Background: a panel lifter's square steel frame carries a suction pad on an arm at each corner. This is the arm for the two lower corners; 600 a year.

Datum: the centre of the arm's root, on the frame's vertical side face. The arm runs outward and 30 degrees downward.
- Root: joined to the side face at the corner of a frame made of 50 mm square tube.
- Pad mount: two ears, 51 mm apart, straddle the arm. A 10 mm cross pin holds it at 225 mm, and the mount reaches 72 mm either side of the pin.
- Underside, at 110 mm: an M6 weld nut with a 7.9 mm pilot, for a clamping screw.
- The outer end must accept an optional extension arm, which that screw clamps.
- A 20 mm handrail post is welded to the front face at 182 mm.
- Pad load: up to 2.2 kN, square to the frame.
- Outdoors, painted after welding.

At the root, 2.2 kN x 225 mm gives 495 N m. Square tube of 50 x 50 x 4 mm has a section modulus of about 10 cm³, so the stress is 50 MPa, low enough for plain, weldable S235. The 50 mm width leaves 0.5 mm at each ear, and the open bore serves as the socket for the extension arm without another part. To lie under the screw, the extension arm must go in more than 190 mm, and the cross pin stands in its way 75 mm from the open end. The pin and the pad mount must therefore come off first.

The arm is 300 mm long on its centre line, 3 mm past the end of the pad mount. Its root is sawn at 30 degrees, so that it lies flat on the frame's side for welding.

A 10.5 mm hole passes through the upper and lower walls for the cross pin. An 8 mm hole goes through the lower wall only and centres the weld nut. Because of the mitre, the lower wall is the shorter one, which sets this arm's hand. Both holes are drilled in a jig.

The model, in FreeCAD:

```python
"""Lower arm. The origin is the centre of its root; X runs outward along the arm, and +Y points to its underside."""

import FreeCAD as App
import Part
from FreeCAD import Vector

TUBE, TUBE_WALL, TUBE_R = 50, 4, 6
ARM_ANGLE, ARM_LENGTH = 30, 300
PAD_ALONG, WING_ALONG = 225, 110
PAD_PIN_HOLE = 10.5
WELD_NUT_PILOT = 8


def rounded_bar(width, height, radius, start, length):
    bar = Part.makeBox(length, width, height, Vector(start, -width / 2, -height / 2))
    return bar.makeFillet(radius, [e for e in bar.Edges if e.BoundBox.XLength > length / 2])


def hollow_section(width, height, wall, radius, start, length):
    outer = rounded_bar(width, height, radius, start, length)
    inner = rounded_bar(width - 2 * wall, height - 2 * wall, radius - wall, start, length)
    return outer.cut(inner)


wing_side = 1

arm = hollow_section(TUBE, TUBE, TUBE_WALL, TUBE_R, -TUBE, ARM_LENGTH + TUBE)

root_waste = Part.makeBox(2 * TUBE, 4 * TUBE, 2 * TUBE, Vector(-2 * TUBE, -2 * TUBE, -TUBE))
arm = arm.cut(root_waste.rotated(Vector(0, 0, 0), Vector(0, 0, 1), -ARM_ANGLE))

pad_pin_hole = Part.makeCylinder(PAD_PIN_HOLE / 2, 2 * TUBE, Vector(PAD_ALONG, -TUBE, 0), Vector(0, 1, 0))
weld_nut_hole = Part.makeCylinder(
    WELD_NUT_PILOT / 2, 2 * TUBE_WALL, Vector(WING_ALONG, wing_side * TUBE / 2, 0), Vector(0, -wing_side, 0)
)
arm = arm.cut(pad_pin_hole).cut(weld_nut_hole)

result = arm
Part.show(result)
```
